A linear servo pushes and pulls a control wire, and this part joins the two. Datum: the axis of the M4 cross bolt through the servo rod's eye, with x forward along the rod.

The eye is 6 mm thick and 9 mm in diameter, with a 4.25 mm hole. Behind it, at x = -5.5, begins the 9 mm round rod. The wire's end is swaged into a stainless tube of 3 mm diameter, which must lie on the rod's axis and start at x = 7.5. Its position is set once, at assembly, and it must come out again when the wire is changed. The M4 x 20 bolt carries a lock nut 5 mm high.

The part travels under two rails, whose undersides lie 6 mm above the axis, and the floor is 10 mm below the axis. A stalled servo gives 100 N either way. Make 60 a year.

The tube needs a firm grip from a small screw, so I want metal threads; aluminium 6061-T6 is light and quick to mill at 60 a year.

The part is a fork, 14 mm wide and 9 mm high. With 14 mm under the head, the 20 mm bolt leaves 6 mm for its 5 mm nut. A 6.2 mm slot takes the eye, and its inner corners have a 2.2 mm radius, which a 4 mm cutter can make and which still clears the eye's edges.

A fork on one bolt could tip and bend the tube. So its two legs reach back to x = -5.3, 0.2 mm from the rod's shoulder, which keeps it in line.

The nose narrows to 7 mm and has a 3.1 mm bore, 5 mm deep. An M3 set screw from above presses the tube against nearly 3 mm of solid metal below. It has almost 3 mm of thread above the bore, and loosening it frees the wire.

The model, in CadQuery:

```python
"""Wire clamp."""

import cadquery as cq

CLEAR_M4 = 4.2
ROD_EYE_T = 6
TWIN_PITCH = 8
FORK_W = 14
FORK_PLAY = 0.2
PUSH_HOLE = 3.1
CLAMP_H, CLAMP_BACK, CLAMP_NOSE, CLAMP_SLOT, CLAMP_SCREW, CLAMP_TIP_W, CLAMP_R = 9, 5.3, 12.5, 6.2, 9.3, 7, 2.2
WIRE_GRIP, CLAMP_THREAD_L, CLAMP_DRILL_L = 5, 4.5, 5.25


def set_screw_hole(d, drill, thread_depth, drill_depth):
    """A blind tapped hole that crosses a bore; its screw presses what lies in the bore against solid metal."""
    profile = [(0, 0), (d / 2, 0), (d / 2, -thread_depth), (drill / 2, -thread_depth), (drill / 2, -drill_depth), (0, -drill_depth - 0.3 * drill)]
    return cq.Workplane("XZ").polyline(profile).close().revolve(360, (0, 0, 0), (0, 1, 0))


def wire_sides(twin):
    return (-TWIN_PITCH / 2, TWIN_PITCH / 2) if twin else (0,)


def clamp_outline(twin):
    """Corners as (x, y, radius), anticlockwise; the slot takes the rod's eye, and the rod's shoulder keeps the clamp in line."""
    side, slot, tip = FORK_W / 2, (ROD_EYE_T + FORK_PLAY) / 2, FORK_W / 2 if twin else CLAMP_TIP_W / 2
    half = [(CLAMP_NOSE, tip, 1), *([] if twin else [(CLAMP_SLOT, side, 2)]), (-CLAMP_BACK, side, 0.5), (-CLAMP_BACK, slot, 0.5), (CLAMP_SLOT, slot, CLAMP_R)]
    return half + [(x, -y, r) for x, y, r in half[::-1]]


twin = False

corners = clamp_outline(twin)
part = cq.Workplane("XY", origin=(0, 0, -CLAMP_H / 2)).polyline([c[:2] for c in corners]).close().extrude(CLAMP_H)
for x, y, r in corners:
    part = part.edges("|Z").edges(cq.selectors.NearestToPointSelector((x, y, 0))).fillet(r)

part = part.cut(cq.Workplane("XZ").circle(CLEAR_M4 / 2).extrude(FORK_W / 2, both=True))
for side in wire_sides(twin):
    part = part.cut(cq.Workplane("YZ", origin=(CLAMP_NOSE, side, 0)).circle(PUSH_HOLE / 2).extrude(-WIRE_GRIP))
    part = part.cut(set_screw_hole(3, 2.5, CLAMP_THREAD_L, CLAMP_DRILL_L).translate((CLAMP_SCREW, side, CLAMP_H / 2)))

result = part
```
